A small load carrier has a folded steel pan as its frame: a channel with a flat shelf on each side. This cross member ties channel and shelves together and carries electronics. Sizes are from the carrier's centre plane (x) and the ground (z).

- Channel: 128 mm wide inside, floor at z = 24.5, inside bend radius 2.5. Shelf tops at z = 127.5.
- Slots 20.25 x 2.75 mm in the floor at x = ±40 and in the shelves at x = ±150.
- Rear face: two motor drivers, M3 screws 100 mm apart, centred at x = ±127, z = 172.
- Front face: computer and router on the same centres, M3 screws 114 mm apart.
- Two lead bundles pass in oval grommets (hole 30 x 24 mm) at x = ±48, z = 192.
- A 70 x 30 mm battery pad bears on the front face at x = 0, z = 48.
- The castors push each shelf up; this member's share is up to 380 N at x = ±144.
- Room: up to z = 218 and x = ±189.5.
- 200 a year, indoors, dripping water possible.

One flat plate can do all of this, so I laser cut it from 2.5 mm S235, weld it to the pan and powder coat it.

It fills the channel with 0.25 mm of play and spreads above the shelves into wings that reach x = ±189 and z = 212. Four tabs, 20 mm long and 2 mm deep, drop into the slots and set its place before welding. The lower corners are cut back 3.5 mm to clear the channel's bends.

The wings prop the shelves. At the channel wall, 380 N x 79 mm = 30 N m meets a section 84.5 mm high, which gives about 10 MPa.

Eight M3 threads lie in one row at z = 172. Because the two screw pitches differ, units on opposite faces have their screws 7 mm apart and don't share holes. An 84 mm square opening with 12 mm corners saves about 0.14 kg; it starts at z = 73, above the battery pad.

The model, in build123d:

```python
"""Front bulkhead."""

from build123d import *

TAB_PLAY = 0.25
GROUND_GAP = 22
FRAME_T = 2.5
FLOOR_Z = GROUND_GAP + FRAME_T
TUNNEL_X, SHELF_UNDER_Z = 64, 125
SHELF_Z = SHELF_UNDER_Z + FRAME_T
TAB_L, BULKHEAD_TABS, WING_TAB_X = 20, (-40, 40), 150
BULKHEAD_X = 189
BULKHEAD_Z = 212
GROMMET_W = 24
GROMMET_H = 30
FRONT_GROMMET = (48, 192)
UNIT_X = 127
UNIT_Z = 172
DRIVER_PITCH = 100
COMPUTER_PITCH = 114
ROUTER_PITCH = 114


def bulkhead_outline(top, wing=0):
    """A cross member that stands in the tunnel, with wings that prop the shelves; y is the height above the ground."""
    with BuildSketch() as plate:
        with Locations((0, FLOOR_Z)):
            Rectangle(2 * TUNNEL_X - TAB_PLAY, top - FLOOR_Z, align=(Align.CENTER, Align.MIN))
        chamfer(plate.vertices().group_by(Axis.Y)[0], FRAME_T + 1)
        with Locations(*[(x, FLOOR_Z) for x in BULKHEAD_TABS]):
            Rectangle(TAB_L, FRAME_T - 0.5, align=(Align.CENTER, Align.MAX))
        if wing:
            with Locations((0, SHELF_Z)):
                Rectangle(2 * wing, top - SHELF_Z, align=(Align.CENTER, Align.MIN))
                with GridLocations(2 * WING_TAB_X, 0, 2, 1):
                    Rectangle(TAB_L, FRAME_T - 0.5, align=(Align.CENTER, Align.MAX))
        fillet(plate.vertices().group_by(Axis.Y)[-1], 10 if wing else 3)
    return plate.sketch


with BuildPart() as bulkhead:
    with BuildSketch():
        add(bulkhead_outline(BULKHEAD_Z, BULKHEAD_X))
        with Locations((0, 115)):
            RectangleRounded(84, 84, 12, mode=Mode.SUBTRACT)
        with Locations((0, FRONT_GROMMET[1])), GridLocations(2 * FRONT_GROMMET[0], 0, 2, 1):
            SlotOverall(GROMMET_H, GROMMET_W, mode=Mode.SUBTRACT)
    extrude(amount=FRAME_T)
    for x, pitch in ((UNIT_X, DRIVER_PITCH), (-UNIT_X, DRIVER_PITCH), (-UNIT_X, COMPUTER_PITCH), (UNIT_X, ROUTER_PITCH)):
        with Locations((x, UNIT_Z)), GridLocations(pitch, 0, 2, 1):
            Hole(3 / 2)

result = bulkhead.part
```
